A cable chain feeds the moving arm of a bench robot. Please design the bracket that tows the chain's moving end from the arm's carriage, a 10 mm aluminium plate that runs left and right.

Datum: the middle of the plate's top edge, on its front face. The chain's end piece hangs from a level face 18 mm above the datum. Its two M3 screws are 47.5 mm behind the datum, one 5 mm to the right and one 4 mm to the left. The end piece is 15 mm wide and 15 mm high.

A fixed shelf lies 1.5 mm above the plate's top edge, and a cover 34.5 mm above it. On the plate's front, screw heads leave a strip 31 mm wide free around the middle, for 38 mm down. Allow for 20 N of drag along the travel. We build 40 machines a year.

The bracket has to climb over the plate's top edge and reach back over the shelf, so an angle does it: one leg on the plate's front, the other level above the chain's end piece. That piece then clears the shelf by 1.5 mm.

It is 2 mm mild steel, laser-cut, bent once and powder-coated. The drag acts 47.5 mm behind the upright leg and twists it: 20 N x 47.5 mm = 950 N mm, or 3 x 950 / (28 x 2²) = 25 MPa, which is low for this steel.

The width of 28 mm leaves 1.5 mm to the screw heads on each side. Two M4 clearance holes, one above the other, hold it to the plate. The level leg has two 4.2 mm holes for M3 clinch nuts, so there are no loose nuts to hold. The free corners are rounded to 3 mm.

CAD program (build123d, mm):

```python
"""Chain bracket. The origin lies 10 mm behind the brief's datum and 100 mm below it; x runs right, y back and z up."""

import math
from itertools import product as combinations
from build123d import *

RIGHT = (1, 0, 0)
FRONT = (0, -1, 0)
BACK = (0, 1, 0)
DOWN = (0, 0, -1)
UP = (0, 0, 1)


def grid(x, y, z):
    """All points from the given coordinates, each a number or several."""
    return list(combinations(*[v if isinstance(v, (list, tuple)) else (v,) for v in (x, y, z)]))


def both(middle, half):
    return middle - half, middle + half


CLEAR = {3: 3.4, 4: 4.5, 5: 5.5, 6: 6.6, 10: 11, 16: 16.5}  # clearance holes
CLINCH = {3: (4.2, 6.3, 1.5), 4: (5.4, 7.9, 2)}  # shank, body, height
SHEET = 1.5
HOOD_T = 2
BEAM_Y = 500
BEAM_Z = 680
BEAM_H = 200
SEAT = 0.5
BEAM_TOP = BEAM_Z + BEAM_H / 2
RAIL_15 = dict(w=15, h=15, waist=11, pitch=60, hole=4.5, head=7.5, sink=5.3, top=28, gap=4.3, wide=34, long=61.4, steel=39.4, along=26, across=26, m=4, deep=5)
X_RAIL_Y = BEAM_Y + SEAT
SLED_X = -470
SLED_T = 10
SLED_BACK = X_RAIL_Y - RAIL_15["top"]
SLED_FRONT = SLED_BACK - SLED_T
CHAIN_R = 38
CHAIN_BOLTS = (-20, -29)
LEDGE_Z = BEAM_TOP + SHEET
MOVING_END_AT = (-445, 510, 798)
FIXED_END_AT = (30, MOVING_END_AT[1] + 2 * CHAIN_R, LEDGE_Z)
TOW_W = 28
TOW_Z = 742
TOW_SCREWS = grid(SLED_X, SLED_FRONT - HOOD_T, (TOW_Z + 8, TOW_Z + 26))
FIXED_END_HOLES, MOVING_END_HOLES = ([(x + bolt, y, z) for bolt in CHAIN_BOLTS] for x, y, z in (FIXED_END_AT, MOVING_END_AT))
SLED_AT = Vector(SLED_X, SLED_BACK, BEAM_Z)
AXIS_WAY = {"x": Vector(RIGHT), "y": Vector(BACK), "z": Vector(UP)}
SUNK = (Align.CENTER, Align.CENTER, Align.MAX)


def facing(point, way, x=None):
    return Location(Plane(origin=point, x_dir=x, z_dir=way))


def across(axis, at):
    """The sketch plane square to an axis: its coordinates are y, z for "x"; x, z for "y"; x, y for "z"."""
    return {"x": Plane.YZ.offset(at), "y": Plane.XZ.offset(-at), "z": Plane.XY.offset(at)}[axis]


def folded(axis, span, corners, t, r=0):
    """Sheet folded along an axis, with an inside radius of one thickness. It lies to the left of the line through the corners; r rounds its free corners."""
    points = [Vector(*c) for c in corners]
    ways = [(b - a).normalized() for a, b in zip(points, points[1:])]
    sides = [Vector(-w.Y, w.X) for w in ways]
    with BuildSketch(across(axis, span[0])) as section:
        with BuildLine():
            for shift in (0, t):
                last = points[0] + sides[0] * shift
                for corner, a, b, m, n in zip(points[1:], ways, ways[1:], sides, sides[1:]):
                    radius = 2 * t if a.cross(b).Z > 0 else -t
                    start = corner - a * abs(radius) * math.tan(math.radians(a.get_angle(b)) / 2)
                    centre = start + m * radius
                    arc = [centre + side * (shift - radius) for side in (m, (m + n).normalized(), n)]
                    if (arc[0] - last).length > 1e-6:
                        Line(last, arc[0])
                    ThreePointArc(*arc)
                    last = arc[2]
                Line(last, points[-1] + sides[-1] * shift)
            Line(points[0], points[0] + sides[0] * t)
            Line(points[-1], points[-1] + sides[-1] * t)
        make_face()
    sheet = Solid.extrude(section.sketch.face(), AXIS_WAY[axis] * (span[1] - span[0]))
    if r:
        ends = [across(axis, at).from_local_coords(points[k] + sides[k] * t / 2) for at in span for k in (0, -1)]
        sheet = sheet.fillet(r, [sheet.edges().sort_by_distance(end)[0] for end in ends])
    add(sheet)


def holes(points, out, d, depth):
    """Holes from the face that looks toward out."""
    with Locations(*[facing(p, out) for p in points]):
        Cylinder(d / 2, depth, align=SUNK, mode=Mode.SUBTRACT)


_, y, z = MOVING_END_AT
with BuildPart() as bracket, Locations(-SLED_AT):
    folded("x", both(SLED_X, TOW_W / 2), [(SLED_FRONT, TOW_Z), (SLED_FRONT, z), (y + 10, z)], HOOD_T, 3)
    holes(TOW_SCREWS, FRONT, CLEAR[4], HOOD_T)
    holes(MOVING_END_HOLES, DOWN, CLINCH[3][0], HOOD_T)

result = bracket.part
```
